- Head and trunk of a toy forklift driver, seen from the side. It is the middle one of three upright layers; the outer two carry arms and legs.
- Datum: the seat's top face, at the centre of a slot 5.3 mm long and 2.8 mm wide in the 2.5 mm seat plate. This slot locates the figure.
- A flat cross key, 24 mm high and 2.5 mm thick, passes through all three layers. Its centre is 3 mm ahead of the datum and 16 mm above it.
- The outer layers stand 2.75 mm clear of a 2.5 mm thick middle layer.
- The back rest's face is 6.5 mm behind the datum; the cab roof is 58.5 mm above.
- Nothing may project below the seat plate.
- Handled by children from eight years; no lifted load passes through it.
- Yearly need: 30,000.

A figure built in layers needs only a profile from its middle one, which laser-cut 2.5 mm MDF gives directly. A plain tab, 5 mm wide, drops into the seat and ends flush with its underside. It only locates the figure.

The upright slot for the key is 24.3 × 2.8 mm. It takes up most of the trunk's height, so the trunk's width matters: about 2.8 mm of board remains in front of the slot and over 5 mm behind it. The trunk's back stays clear of the back rest.

The head ends 50.6 mm above the seat, 8 mm below the roof. Only this layer has a head, so the face has to read as an outline, with nose, chin and the peak of a cap. The peak is about 1 mm thick but less than 3 mm long. The neck is at least 6 mm wide, so that the head does not snap off in the hand.

The part in build123d (millimetres):

```python
"""Driver. Head and trunk: the middle layer of the figure.

x is forward, y up, z through the board. The origin is the truck's: the brief's datum lies at (-45.5, 85, 1.25).
"""

from build123d import *

T = 2.5
PLAY = 0.3  # of a tab in its slot: 0.1 for the cut and 0.2 for the board's thickness (EN 622-1)
LEAD = 0.4  # lead-in at the corners of a plain tab
TAB, SMALL_TAB = 12, 5  # plain tabs
BAND_TAB = 24
SEAT_Z = 82.5
SEAT_TOP = SEAT_Z + T
DRIVER_TAB_X = -45.5
KEY_X = -42.5
KEY_Z = 101
TRUNK = [(-37, 113, 10), (-38.3, 103, 20), (-38.3, 90, 5), (-35, SEAT_TOP), (-50, SEAT_TOP, 1), (-49.5, 98, 30), (-50.5, 113, 8)]
HEAD = [(-47.5, 117.5, 8), (-43.7, 123, 2), (-45, 126, 5), (-45.2, 128.6), (-46.3, 128.8, 0.5), (-46.2, 130, 0.5),
        (-45.4, 130.3), (-44.4, 135.6, 5.2), (-34.3, 135.6, 5.2), (-33.3, 130.2), (-31, 129.4, 0.3), (-31.2, 128.5, 0.3),
        (-33.8, 128.5), (-33.2, 125.3, 0.4), (-34.5, 125), (-35, 122, 1), (-37.6, 121.6, 1)]


def at(point, angle=0):
    return Location((*point, 0), (0, 0, angle))


def outline(corners):
    with BuildSketch() as shape:
        Polygon(*[corner[:2] for corner in corners], align=None)
        for u, v, *radius in corners:
            if radius:
                fillet(shape.vertices().sort_by_distance((u, v, 0))[0], radius[0])
    return shape.sketch


def both_sides(half):
    """The corners of one half, and their mirror image about v."""
    return half + [(-u, *rest) for u, *rest in reversed(half) if u]


def slot(length, play=PLAY):
    with BuildSketch() as shape:
        Rectangle(length + play, T + PLAY)
    return shape.sketch


def plain_tab(width=TAB):
    """Ends flush with the plate that it enters. Tabs stand on v = 0 and point along v."""
    return outline(both_sides([(width / 2, 0), (width / 2, T, LEAD)]))


with BuildPart() as part:
    with BuildSketch():
        add(outline(TRUNK + HEAD))
        with Locations(at((DRIVER_TAB_X, SEAT_TOP), 180)):
            add(plain_tab(SMALL_TAB))
        with Locations(at((KEY_X, KEY_Z), 90)):
            add(slot(BAND_TAB), mode=Mode.SUBTRACT)
    extrude(amount=T)

result = part.part
```
